Two of these, facing each other, let a gripper pick up dry round pegs of 12 to 30 mm and up to 3 kg. Heights count from the top of the jaw, and x from the plane where the two meet when closed. The jaw is 28 mm wide, y = −14 to 14. A lug on it, 8 mm high, fills x = 7 to 12 and y = −14 to −1. Two M3 screws pass outward through the lug, 4.5 mm up and 6.5 mm apart, and reach 5 mm beyond it. Each jaw opens by 25 mm and presses with 140 N. The tip may reach up to 52 mm above the jaw. With 2,000 grippers a year, 4,000 are needed.

The lug's outer face is 12 mm from the closing plane, so the finger starts there as a neck and its tip steps 12 mm inward. It is profile-milled from 6061-T6 flat bar. The 4.2 mm inside corner lets an 8 mm cutter through.

The neck is 7 mm thick and as wide as the lug, 13 mm. With 140 N at the very tip, 42.5 mm above the screws, the section between the M3 threads sees 5,950 / 57 = 104 MPa, well below the alloy's yield of about 240.

The tip is 28 mm wide like the jaw and ends 47 mm above it. A 120° vee, 18 mm wide, centres the pegs. It touches rounds up to 36 mm on its flanks, and closed fingers still grip 9 mm. At a friction of 0.2 the pair holds 56 N against the peg's 29 N.

The tip also has a bevelled back and a 4 mm cross hole.

CAD program (OpenSCAD, mm):

```openscad
// Finger. Z runs out from the arm's tool face, and the top of the jaw is at z = 106.

$fn = 96;
eps = 0.01;

GRIPPER_HEAD = 105;
JAW = [16, 28, 14];
JAW_SUNK = 13;  // in the guide
FINGER_TIP = 153;
FINGER_WIDTH = 28;
FINGER_NECK = [7, 13];  // thick and wide; it is flush with the tip's back and with one of its sides
// the tip steps inward from the neck, and leaves a window over the jaws
FINGER_STEP = 12;
FINGER_STEP_Z = 123;
FINGER_STEP_RISE = 4;
FINGER_BEVEL = [4, 7];
TIP_HOLE = 4;
TIP_HOLE_Z = 138;
FINGER_CORNER = 4.2;
VEE_WIDTH = 18;
VEE_ANGLE = 120;
VEE_DEPTH = VEE_WIDTH / 2 / tan(VEE_ANGLE / 2);

JAW_TOP = GRIPPER_HEAD - JAW_SUNK + JAW[2];
FINGER_BACK = FINGER_STEP + FINGER_NECK[0];
NECK_Y = (FINGER_NECK[1] - FINGER_WIDTH) / 2;
FINGER_SCREW = 3;
FINGER_SCREWS_Y = [for (side = [-1, 1]) NECK_Y + side * FINGER_NECK[1] / 4];
FINGER_SCREW_Z = JAW_TOP + 4.5;

// With the gripping face on x = 0: the neck stands on the jaw, against its lug, and the tip reaches in over it.
module finger_outline() {
    offset(r = -FINGER_CORNER) offset(delta = FINGER_CORNER)
        polygon([
            [0, FINGER_STEP_Z + FINGER_STEP_RISE],
            [FINGER_STEP, FINGER_STEP_Z],
            [FINGER_STEP, JAW_TOP],
            [FINGER_BACK, JAW_TOP],
            [FINGER_BACK, FINGER_TIP - FINGER_BEVEL[1]],
            [FINGER_BACK - FINGER_BEVEL[0], FINGER_TIP],
            [0, FINGER_TIP]
        ]);
}

// A hole from the finger's back, down to x = end.
module back_hole(d, y, z, end) {
    translate([end, y, z])
        rotate([0, 90, 0])
            cylinder(d = d, h = FINGER_BACK - end + eps);
}

module finger_features() {
    // neck threads
    for (y = FINGER_SCREWS_Y)
        back_hole(FINGER_SCREW, y, FINGER_SCREW_Z, FINGER_STEP - eps);
    // tip hole
    back_hole(TIP_HOLE, 0, TIP_HOLE_Z, VEE_DEPTH / 2);
}

module finger() {
    difference() {
        rotate([90, 0, 0])
            linear_extrude(FINGER_WIDTH, center = true)
                finger_outline();

        // the notch beside the neck
        translate([0, NECK_Y + FINGER_NECK[1] / 2, JAW_TOP - eps])
            cube([FINGER_BACK + eps, FINGER_WIDTH, FINGER_STEP_Z - JAW_TOP + eps]);

        // a vee centres round pegs of 10 to 35 mm
        translate([0, 0, JAW_TOP])
            linear_extrude(FINGER_TIP - JAW_TOP + eps)
                polygon([
                    [-eps, -VEE_WIDTH / 2],
                    [0, -VEE_WIDTH / 2],
                    [VEE_DEPTH, 0],
                    [0, VEE_WIDTH / 2],
                    [-eps, VEE_WIDTH / 2]
                ]);

        finger_features();
    }
}

finger();
```
